The sponge seal of a 1.9 m high cabinet door pushes back with 220 N, spread over its height. This sliding bar inside the door must hold it at three points.

Depths are from the door's front face and heights from the floor, with the door latched.
- Keepers: fixed plates 43 to 47 deep and 24 high, top edges at 200, 1,000 and 1,740.
- Guides: four 6 mm pins, 18 deep, at 125, 820, 1,100 and 1,800, with 4 mm between door frame and pin heads.
- Drive: an arm welded on between the middle guides lifts the bar 28.3 with 100 N, which frees the door.
- The seal first touches with the door 2.5 open.
- An 8 mm switch, its face 63 deep at 1,734, sees the bar only when latched. Pushing the door inward must never hit it.
- Height available, raised or lowered: 39 to 1,861.
- Greased, indoors. Yearly need: 200.

Three hooks have to move in step, so they are cut in one piece with the bar: 3 mm sheet, 22 wide and 1,750 long. A laser cuts it without special tools. Stainless 304 needs no paint, which the keepers and guide pins would rub off.

Each hook grips the keeper's back face at 47. The lowest 10 mm of that edge slopes back by 4, so the hook catches a door that still stands 2.5 open on its seal and draws it in. The nose hangs 18 below the keeper's top edge, and the 28.3 lift clears it by 10.

The guide slots are 6.3 wide and 34.3 long, so their ends stop the bar at both ends of its stroke.

The top hook's back stands 1 mm from the switch. A shoulder below this hook lies 0.5 in front of the keeper and stops a pushed door with 0.5 to spare. It reaches low enough to meet the top 8 mm of the keeper even when the bar is raised.

CAD program (FreeCAD, mm):

```python
"""Lock bar. Flat, with x back from the door's face and y up from the floor; three hooks drop behind the keepers."""

import math
import FreeCAD as App
import Part
from FreeCAD import Vector

WALL = 3
FRONT_Y = 40  # face of the door frame
DOOR_TUBE = 30
TRACK_Y = WALL + DOOR_TUBE / 2
HANDLE_TURN = 90
CRANK_R = 20
BAR_STROKE = 2 * CRANK_R * math.sin(math.radians(HANDLE_TURN / 2))
SHOULDER_D = 6
SLIDE_PLAY = 0.3
BAR_W, BAR_ENDS, BAR_GUIDES = 22, (70, 1820), (125, 820, 1100, 1800)
KEEPER = (38, 24, 4)
KEEPER_TOPS = (200, 1000, 1740)
HOOK_Y, HOOK_NECK, HOOK_NOSE, HOOK_RAMP = 62, 20, 18, (4, 10)
DOOR_STOP_L, DOOR_STOP_PLAY = 38, 0.5  # a shoulder under the top hook stops the door on its keeper, short of the door switch


def slot(length, width, height, x, y):
    """A slot along y, centred on x, y."""
    r = width / 2
    h = length / 2 - r
    a, b = Vector(x + r, y - h, 0), Vector(x + r, y + h, 0)
    c, d = Vector(x - r, y + h, 0), Vector(x - r, y - h, 0)
    outline = Part.Wire([
        Part.LineSegment(a, b).toShape(),
        Part.Arc(b, Vector(x, y + h + r, 0), c).toShape(),
        Part.LineSegment(c, d).toShape(),
        Part.Arc(d, Vector(x, y - h - r, 0), a).toShape(),
    ])
    return Part.Face(outline).extrude(Vector(0, 0, height))


grip = FRONT_Y + WALL + KEEPER[2]
bar = Part.makeBox(BAR_W, BAR_ENDS[1] - BAR_ENDS[0], WALL, Vector(TRACK_Y - BAR_W / 2, BAR_ENDS[0], 0))

hook_points = [(TRACK_Y, 2), (grip, 2), (grip, HOOK_RAMP[1] - HOOK_NOSE), (grip + HOOK_RAMP[0], -HOOK_NOSE),
               (HOOK_Y, -HOOK_NOSE), (HOOK_Y, HOOK_NECK), (TRACK_Y, HOOK_NECK), (TRACK_Y, 2)]
hook = Part.Face(Part.makePolygon([Vector(x, y, 0) for x, y in hook_points])).extrude(Vector(0, 0, WALL))
hooks = [hook.translated(Vector(0, z, 0)) for z in KEEPER_TOPS]

door_stop = Part.makeBox(FRONT_Y + WALL - DOOR_STOP_PLAY - TRACK_Y, DOOR_STOP_L + HOOK_NECK, WALL,
                         Vector(TRACK_Y, KEEPER_TOPS[2] - DOOR_STOP_L, 0))
bar = bar.multiFuse(hooks + [door_stop]).removeSplitter()

# every corner of the outline
corners = [e for e in bar.Edges if abs(e.CenterOfMass.z - WALL / 2) < 0.01]
bar = bar.makeFillet(1.5, corners)

for z in BAR_GUIDES:
    bar = bar.cut(slot(BAR_STROKE + SHOULDER_D, SHOULDER_D + SLIDE_PLAY, WALL, TRACK_Y, z - BAR_STROKE / 2))

result = bar
Part.show(result)
```
